Eight of these pins per sled, 240,000 a year, hang a server's sheet-steel lids on its tray: each is fixed in a 0.8 mm skirt and sits in a slot of the tray wall behind it, 5.2 mm high for the sliding lid, and 5.4 mm wide and open at the top for the fixed one. Measured inward from the skirt's outer face, the wall lies from 0.9 to 1.9 mm and the next obstacle is at 3.5 mm, while nothing may stand out of the outer face, because the sled slides into a close bay. The sled weighs 10 kg and may be lifted by its lid, so one pin may briefly carry 100 N across its axis.

At 240,000 a year a turned pin wastes time and metal, so this is a cold-headed shoulder rivet in low-carbon C10C steel, which is soft enough to spin over.

The shoulder is 5 mm in diameter and leaves 0.2 mm of play in the closer slot. It is 2.2 mm long, from the skirt's inner face at 0.8 mm to 3.0 mm. That takes it 1.1 mm past the tray wall and leaves 0.5 mm to the obstacle. A 0.3 mm chamfer helps it find the slot.

The tail is 4.06 mm in diameter. It is spun into a countersink in the skirt, 5.2 mm wide and 0.55 mm deep, and ends flush with the outer face. The step from tail to shoulder bears on the inside of the skirt. At 100 N the tail sees 100/12.9 = 8 MPa in shear, so the slot fit sets the diameter, not strength.

The model, in FreeCAD:

```python
"""Stud."""

import FreeCAD as App
import Part
from FreeCAD import Vector

SHEET = 0.8
PIN_D = 5
PIN_SHANK = 4.1
PIN_HEAD = 5.2
STUD_L = 2.2
HEAD_H = 0.55


def turned(points):
    """Revolves (radius, z) about z."""
    outline = Part.makePolygon([Vector(r, 0, z) for r, z in points + points[:1]])
    return Part.Face(outline).revolve(Vector(0, 0, 0), Vector(0, 0, 1), 360)


def rivet_tail(t, riveted):
    """From the axis to the shoulder. It is spun flush, at z = 0, into a countersink in sheet of thickness t."""
    shank, head = PIN_SHANK / 2 - 0.02, PIN_HEAD / 2 - 0.02
    spare = HEAD_H * ((head ** 2 + head * shank) / shank ** 2 - 2) / 3  # the length of shank that fills the countersink
    tail = [(0, 0), (head, 0), (shank, -HEAD_H)] if riveted else [(0, spare), (shank, spare)]
    return tail + [(shank, -t), (PIN_D / 2, -t)]


riveted = True

r, tip = PIN_D / 2, -SHEET - STUD_L
result = turned(rivet_tail(SHEET, riveted) + [(r, tip + 0.3), (r - 0.3, tip), (0, tip)])
Part.show(result)
```
